For pushing a dead floor machine we want a grip bar, 300 a year. Two posts carry it, 312 mm apart between centres. Each lies level and has a round head of 37 mm diameter, bored across at 25.1 mm for the bar. This eye is 37 mm long at mid-height, but only 27 mm along the bar's top and bottom. An M8 bolt runs along the post's axis and crosses the middle of each eye at right angles to the bar. One person may push or pull with 250 N anywhere along it, often with wet gloves. The ends will be closed with push-in plugs.

The worst push is in the middle: 250 x 312 / 4 = 19.5 N m if the posts give no help. A 25 x 2 mm tube in 6061-T6 has a section modulus of 770 mm³, so it sees 25 MPa, a small part of what the alloy stands. It also fills a hand and slides into the eyes with 0.1 mm of play.

Standard tube only needs sawing, drilling and rounding at its ends, and anodising keeps it from marking gloves. Two holes of 8.2 mm, each 156 mm from the middle, let the posts' bolts through. They lie inside the eyes, where the bar is supported and bends little, so they don't weaken the span.

At 346 mm long, the bar ends 1.5 mm inside the outer faces of the eyes at mid-height. The heads are round, though: at the bar's top and bottom they reach only 13.6 mm from the post's axis and the bar reaches 17, so the tube's end sticks out by up to 3.4 mm and could catch a sleeve. Its outer edges are square as drawn, and must be rounded by 1 mm after sawing. The plugs sit nearly flush with the tube.

The model, in FreeCAD:

```python
"""Handle bar. The posts' bolts pass through it."""

import FreeCAD as App
import Part
from FreeCAD import Vector

SIDES = (1, -1)
HANDLE_X = 156
HANDLE_D = 25
HANDLE_HALF = 173


def make_tube(d, wall, length):
    outer = Part.makeCylinder(d / 2, length)
    inner = Part.makeCylinder(d / 2 - wall, length)
    return outer.cut(inner)


HANDLE_HOLES = [Vector(0, -(HANDLE_D + 2) / 2, HANDLE_HALF + s * HANDLE_X) for s in SIDES]

bar = make_tube(HANDLE_D, 2, 2 * HANDLE_HALF)
for p in HANDLE_HOLES:
    bar = bar.cut(Part.makeCylinder(4.1, HANDLE_D + 2, p, Vector(0, 1, 0)))

result = bar
Part.show(result)
```
